This cover houses electronics under a drone's nose and hangs on a plate that floats on rubber. Origin: the plate's rear edge, on its centre line, at its underside; y forward, z up.
- Floating plate: 2 mm thick, half width 42 mm, tapering to a round tip at y 93. Four 3.4 mm holes at (±36, 7) and (±23, 44) take 2.9 × 9.5 tapping screws.
- A fixed plate above, half width 48 mm, underside at z 19, runs forward from y −34. It has a window 44 mm wide and 40 mm long, centred at y −5. The cover must never touch it.
- A camera hanger, 30 mm wide, passes down between y 18 and 50. It widens below z −23.5.
- Inside, taped down: a controller 50 × 34 × 9 mm at (−19, −59), with two plugs at its rear, and a transmitter 30 × 40 × 13 mm at (23, −55), with a 3 mm lead. Together they weigh 32 g and run warm.
- Drips fall from above.
- 10 a year.

At 3 g the electronics weigh only about 1 N, so the walls can be as thin as they print well. I sinter the cover in PA12 with 1 mm walls: a tub 102 mm wide that follows the plate's taper, with a floor that sweeps up toward the nose.

Four 6.5 mm posts rise 22 mm from the floor to the floating plate. Their 2.3 mm pilot holes are 9 mm deep, enough for the 7.5 mm of screw that comes through.

The rim stops at z 14.5, which leaves 4.5 mm below the fixed plate for the rubber to move. That plate shelters most of the front from drips. Behind its rear edge nothing does, so there the tub has a roof of its own. But what falls through the plate's window or runs off its sides lands in the tub, and a puddle on a level floor can stand 2 to 3 mm deep, while the electronics sit on 1 mm of tape. So a rib 3 mm high and 1 mm thick crosses the floor from wall to wall at y −32, between the electronics and the front pair of slots. The roof reaches forward to y −28, 3.5 mm past the rib: if it ended at the plate's edge, at y −34, what runs off its front would land behind the rib, 1 mm from the transmitter. That leaves 32 mm between the roof and the posts at y 7, too little for the controller's 34 mm. Both units therefore go in between those posts, which leave 65 mm, and slide back over the rib.

The rear wall has a 22 × 6 mm inlet for the plugs and a 5 mm hole for the antenna lead. Six slots in the floor pass air and let water out. The hanger's opening is 0.3 mm clear all round.

The model, in CadQuery:

```python
"""Gimbal cover, in the aircraft's coordinates: the brief's origin is at (0, 199, 173.5) here. It hangs on the floating plate, clear of the fixed nose plate; its tail is roofed."""

import math
import cadquery as cq

PILOT_29 = 2.3
PLATE_T = 2
TAPE_T = 1
RAIL_Z = 202
PRINT_PLAY = 0.3
RAIL_CLIP_R = 7.5
SLUNG_TOP = RAIL_Z - RAIL_CLIP_R
SLUNG_UNDER = SLUNG_TOP - PLATE_T
NOSE_TIP_Y, NOSE_ANGLE = 284, 30  # plates and cover taper at this angle to the foremost ball
NOSE_PLATE = (48, 165, 9)
TUB = (51, 121, 10.5)
BALL_GAP = 17
FLOAT_TOP = SLUNG_UNDER - BALL_GAP
FLOAT_UNDER = FLOAT_TOP - PLATE_T
TUB_LOW, TUB_TOP, TUB_WALL, TUB_R, TUB_EDGE_R = 150.5, 188, 1, 8, 4
CHIN_Y, CHIN_ANGLE, CHIN_R = 272, 25, 40
TUB_POSTS, TUB_POST_D, BOSS_L = [(-36, 206), (36, 206), (-23, 243), (23, 243)], 6.5, 9
TUB_VENT, TUB_VENT_PITCH, TUB_VENT_Y, TUB_INLET, COAX_HOLE_D = (16, 5), (88, 24), 156, (22, 6), 5
TUB_RIB_Y, TUB_RIB_H, TUB_ROOF_LAP = 167, 3, 6  # the rib keeps puddles from the electronics; the roof reaches past it, under the nose plate
TUB_TAPE_Z = TUB_LOW + TUB_WALL
TUB_SHELF_Z = TUB_TAPE_Z + TAPE_T
GIMBAL_BOARD, GIMBAL_BOARD_AT, BELLY_SENDER, BELLY_SENDER_AT = (50, 34, 9), (-19, 140), (30, 40, 13), (23, 144)  # in the cover's tail, they offset the camera
HANGER_W = 30
HANGER_Y = 233
HANGER_HEAD = 32


def polar(r, angle, centre=(0, 0)):
    return (centre[0] + r * math.cos(math.radians(angle)), centre[1] + r * math.sin(math.radians(angle)))


def wedge(half_width, rear, tip_r, low, top):
    """In its place, in plan: parallel sides that taper to a round tip."""
    tip = polar(tip_r, NOSE_ANGLE, (0, NOSE_TIP_Y))
    shoulder = tip[1] - (half_width - tip[0]) / math.tan(math.radians(NOSE_ANGLE))
    return (
        cq.Workplane("XY", origin=(0, 0, low))
        .moveTo(-tip[0], tip[1])
        .lineTo(-half_width, shoulder)
        .lineTo(-half_width, rear)
        .lineTo(half_width, rear)
        .lineTo(half_width, shoulder)
        .lineTo(*tip)
        .threePointArc((0, NOSE_TIP_Y + tip_r), (-tip[0], tip[1]))
        .close()
        .extrude(top - low)
        .edges("|Z")
        .filter(lambda e: e.Center().y < NOSE_TIP_Y)
        .fillet(TUB_R)
    )


rear = TUB[1]

# the floor sweeps up to the nose
chin = polar(TUB_TOP - TUB_LOW, CHIN_ANGLE, (CHIN_Y, TUB_LOW))
side = (
    cq.Workplane("YZ")
    .polyline([(rear - 1, TUB_LOW), (CHIN_Y, TUB_LOW), chin, (chin[0], TUB_TOP), (rear - 1, TUB_TOP)])
    .close()
    .extrude(TUB[0] + 1, both=True)
    .edges(cq.selectors.NearestToPointSelector((0, CHIN_Y, TUB_LOW)))
    .fillet(CHIN_R)
)
tub = wedge(*TUB, TUB_LOW, TUB_TOP).intersect(side)

# round the floor's outline, but not the lines across it where it starts to rise
tub = (
    tub.edges("not(|Z or >Z)")
    .filter(lambda e: e.geomType() != "LINE" or abs(e.Center().x) > 1 or e.Center().y < rear + 1)
    .fillet(TUB_EDGE_R)
    .faces(">Z")
    .shell(-TUB_WALL)
)

roof = (
    cq.Workplane("XY", origin=(0, rear, TUB_TOP - TUB_WALL))
    .box(2 * TUB[0], NOSE_PLATE[1] + TUB_ROOF_LAP - rear, TUB_WALL, centered=(True, False, False))
    .edges("|Z and <Y")
    .fillet(TUB_R)
)

# rooted halfway into floor and walls, inside their rounded edge
rib = (
    cq.Workplane("XY", origin=(0, TUB_RIB_Y, TUB_LOW + TUB_WALL / 2))
    .box(2 * TUB[0] - TUB_WALL, TUB_WALL, TUB_RIB_H + TUB_WALL / 2, centered=(True, True, False))
    .edges("|Y and <Z")
    .chamfer(TUB_EDGE_R / 2)
)

posts = (
    cq.Workplane("XY", origin=(0, 0, TUB_TAPE_Z))
    .pushPoints(TUB_POSTS)
    .circle(TUB_POST_D / 2)
    .extrude(FLOAT_UNDER - TUB_TAPE_Z)
)
pilots = (
    cq.Workplane("XY", origin=(0, 0, FLOAT_UNDER))
    .pushPoints(TUB_POSTS)
    .circle(PILOT_29 / 2)
    .extrude(-BOSS_L)
)
tub = tub.union(roof).union(rib).union(posts).cut(pilots)

# for the controller's plugs and the antenna's lead
inlet = (
    cq.Workplane("XZ", origin=(GIMBAL_BOARD_AT[0], rear, TUB_SHELF_Z + GIMBAL_BOARD[2] / 2))
    .rect(*TUB_INLET)
    .extrude(-2 * TUB_WALL)
    .edges("|Y")
    .fillet(1)
)
coax_hole = (
    cq.Workplane("XZ", origin=(BELLY_SENDER_AT[0], rear, TUB_SHELF_Z + BELLY_SENDER[2] / 2))
    .circle(COAX_HOLE_D / 2)
    .extrude(-2 * TUB_WALL)
)
tub = tub.cut(inlet).cut(coax_hole)

vents = (
    cq.Workplane("XY", origin=(0, TUB_VENT_Y, TUB_LOW))
    .rarray(*TUB_VENT_PITCH, 2, 3)
    .slot2D(*TUB_VENT, 90)
    .extrude(TUB_WALL)
)
# the hanger leaves here
hanger_hole = (
    cq.Workplane("XY", origin=(0, HANGER_Y, TUB_LOW))
    .rect(HANGER_W + 2 * PRINT_PLAY, HANGER_HEAD + 2 * PRINT_PLAY)
    .extrude(TUB_WALL)
)
tub = tub.cut(vents).cut(hanger_hole)

result = tub
```
